Under a dancing robot's ankle, a plate must spread the load over the foot and hold the sole and shoe. Taking x forward and y sideways from the point below the ankle, a rigid block above it covers x = −36 to 37 and y = ±18 mm, with M5 threads at x = −28 and 30, y = ±12.5, a rubber sole is glued on below, and a plastic shoe, 180 mm long inside from x = −53 and 75 mm wide at x = 60, takes small screws from below at (56, ±22), (100, 0) and (−43, ±12). The ankle can press the toe down with 72 N m about its axis, and two plates a robot make 100 a year.

The toe is a cantilever in front of the block. With the plate's tip at x = 125, the ankle presses there with 72/0.125 = 576 N, which bends the plate at the block's edge, 88 mm back, with 51 N m.

The plate is 65.6 mm wide there, but the block backs only the middle 36 mm, and the bending crowds into that strip. Counting the strip alone, a 4 mm plate sees 50,700 / (36 × 4²/6) = 528 N/mm². 7075 holds about 500, so 4 mm would be some 6% over and could stay bent after a full push of the ankle. The plate is therefore 5 mm thick, where the stress is 50,700 / (36 × 5²/6) = 338 N/mm². That would still bend 6061, which yields at about 275, so 7075 it is.

A flat outline with plain holes suits laser cutting, with no tooling. The plate runs from x = −52 to 125 and is 67 mm wide at most, rounded at heel and toe to stay inside the shoe. Four 5.5 mm holes take the block's screws and five 3.4 mm holes the shoe's. The fifth millimetre of thickness goes upward: the designers of the block and the shoe are asked to raise the faces that stand on the plate by 1 mm, so that the ankle keeps its height.

The part in CadQuery (millimetres):

```python
"""Foot plate."""

import cadquery as cq

CLEAR = {2: 2.4, 2.5: 2.9, 3: 3.4, 4: 4.5, 5: 5.5}  # ISO 273, medium
FOOT_PLATE = 5
TOE_SCREWS, HEEL_SCREWS = [(56, -22), (56, 22), (100, 0)], [(-43, -12), (-43, 12)]
FOOT_BOLTS = [(x, y) for x in (-28, 30) for y in (-12.5, 12.5)]

outline = (
    cq.Sketch()
    .polygon([(-52, -30), (60, -33.5), (125, -33), (125, 33), (60, 33.5), (-52, 30), (-52, -30)])
    .vertices("<Y or >Y")
    .fillet(200)
    .reset()
    .vertices("<X")
    .fillet(24)
    .reset()
    .vertices(">X")
    .fillet(32)
    .reset()
)

plate = (
    cq.Workplane("XY")
    .placeSketch(outline)
    .extrude(FOOT_PLATE)
    .faces(">Z")
    .workplane(origin=(0, 0, 0))
    .pushPoints(FOOT_BOLTS)
    .hole(CLEAR[5])
    .pushPoints(TOE_SCREWS + HEEL_SCREWS)
    .hole(CLEAR[3])
)

result = plate
```
